Job: the right wall of a small quadcopter's cage, carrying camera and aerial above the circuit boards. Measure y forward from the frame's middle, h up from the base, and depth outward from this plate's inner face.

- It stands on flat horns of the base that end at |y| 24.2.
- Nylon spacers with M2 threads 6 mm deep meet the inner face near y ±23.5, h 6.5, and at y -12.5, h 19. Screws need 4 mm of thread.
- At the two lower spacers, M2 x 8 screws also hold ears that lie at depth 2 to 4, reaching inward to |y| 21.1 and up to h 8.8. Ear holes are at h 6.35; the screws must draw the ears up from 0.3 mm low.
- The aerial spacer takes an M2 x 6 screw, head 3.5 x 1.3 mm.
- Camera: 14 mm cube, M2 pivot at y 6, h 22.5. Shield its lens.
- Boards pass sideways through |y| < 16 below h 5, and |y| < 7 up to h 12.
- Load: 3 N up at the feet, down at the lower screws.
- 400 a year, no moulds.

Screw length settles the thickness at the feet. An M2 x 8 screw through a 2 mm ear reaches 4 mm of thread only if 2 mm of this plate lies beneath. I take 3 mm phenolic laminate and rout seats 1 mm deep for the ears. The aerial screw gets a counterbore 1.4 mm deep, leaving 1.6 mm under its head and 4.4 mm of thread; without it the screw would bite only 3 mm.

The lower holes sit at h 6.65, which is 0.3 mm above the ears' holes, so the screws pull the ears up.

Two legs and an arch let the boards out sideways. The camera hangs on a lug, with about 1.8 mm of material below its pivot hole. A beak runs forward to about y 22, while the camera's corner swings only to y 15.9, so the plate meets an obstacle ahead first. Beside its ear seat, the rear leg is 2.5 mm thick.

All steps, holes and chamfers are cut from the outer face in one set-up.

The model, in CadQuery:

```python
"""Right camera plate. Lying flat: x is the frame's y, y is the height above the base, the inner face is on z = 0."""

import cadquery as cq

CAMERA_T = 3
EDGE = 0.3  # chamfer of the routed edges
M2_HOLE = 2.2  # close clearance for M2
SCREW_Y = 23.5
SCREW_H = 6.5  # the end spacers lie above the corners of a 33 mm board on grommets
ANTENNA_Y = -12.5
ANTENNA_H = 19
STACK_H = 12  # room for a 16 x 16 speed controller and flight controller with their nuts
CAMERA_SWING = 10.5  # clears the corners of a 14 mm nano camera at any tilt
CAMERA_PIVOT = (6, STACK_H + CAMERA_SWING)  # M2 side screws of the camera
EAR_SEAT = 1  # leaves 4 mm under each corner screw; the whole lap is in this plate, so that the ears keep their plies
EAR_SEAT_PLAY, EAR_SEAT_H = 0.3, 13
LEG_STEP = 0.5  # the rear leg stands back from the outer face
LEG_CORNER = (-9, 14)  # it does so behind and below this corner
COUNTERBORE_D, COUNTERBORE_DEPTH = 3.8, 1.4
CAMERA_OUTLINE = [
    (17.6, 0, 0.6), (23.6, 0, 0.6), (25.8, 5.2, 2), (25.8, 7.7, 1), (24.2, 9.3, 1), (20.4, 9.3, 1.2),  # front foot
    (20.1, 18.5, 6), (22.2, 24.8, 1), (8.3, 31.5, 2), (-9.5, 23, 4), (-15.3, 24.3, 0.6),  # beak, crest and spoiler
    (-15.6, 17, 2), (-15.1, 14.4, 2), (-19.5, 9.7, 2.5), (-27, 8.8, 0.6), (-23.8, 0, 0.6),  # rear pillar and tail
    (-19.6, 0, 0.6), (-17.4, 6.8, 6), (-12, 12.6, 6), (-8.6, 20, 3), (2.7, 25.5, 1.2),  # arch
    (2.9, 19.6, 3), (9.1, 19.6, 3), (9.3, 27.5, 1.2), (18.4, 23, 1.5), (17.1, 18.5, 6),  # camera lug and front pillar
]
EAR_R = 2.4
DRAW = 0.3  # the ear's hole lies so much lower than the foot's, and the screw's point draws them together
EAR_Y = SCREW_Y - EAR_R
BEYOND = 30  # a cut of this size runs out past the plate's edge


def rounded_outline(table):
    """A sketch through a table of corners (x, y, radius)."""
    outline = cq.Sketch().face(cq.Wire.makePolygon([cq.Vector(x, y, 0) for x, y, _ in table], close=True))
    for x, y, radius in table:
        outline = outline.vertices(cq.selectors.NearestToPointSelector((x, y, 0))).fillet(radius).reset()
    return outline


FOOT_HOLE_H = SCREW_H + DRAW / 2
CAMERA_HOLES = [(SCREW_Y, FOOT_HOLE_H), CAMERA_PIVOT, (ANTENNA_Y, ANTENNA_H), (-SCREW_Y, FOOT_HOLE_H)]
EAR_SEAT_Y = EAR_Y - EAR_SEAT_PLAY

plate = (
    cq.Workplane("XY")
    .placeSketch(rounded_outline(CAMERA_OUTLINE))
    .extrude(CAMERA_T)
    .faces(">Z")
    .edges()
    .chamfer(EDGE)
)

seat_x, seat_y = EAR_SEAT_Y + BEYOND / 2, EAR_SEAT_H - BEYOND / 2
result = (
    plate.copyWorkplane(cq.Workplane("XY", origin=(0, 0, CAMERA_T)))
    .pushPoints([(LEG_CORNER[0] - BEYOND / 2, LEG_CORNER[1] - BEYOND / 2)])
    .rect(BEYOND, BEYOND)
    .cutBlind(-LEG_STEP)
    .pushPoints([(seat_x, seat_y), (-seat_x, seat_y)])
    .rect(BEYOND, BEYOND)
    .cutBlind(-EAR_SEAT)
    .pushPoints(CAMERA_HOLES)
    .hole(M2_HOLE)
    .pushPoints([(ANTENNA_Y, ANTENNA_H)])
    .circle(COUNTERBORE_D / 2)
    .cutBlind(-COUNTERBORE_DEPTH)
)
```
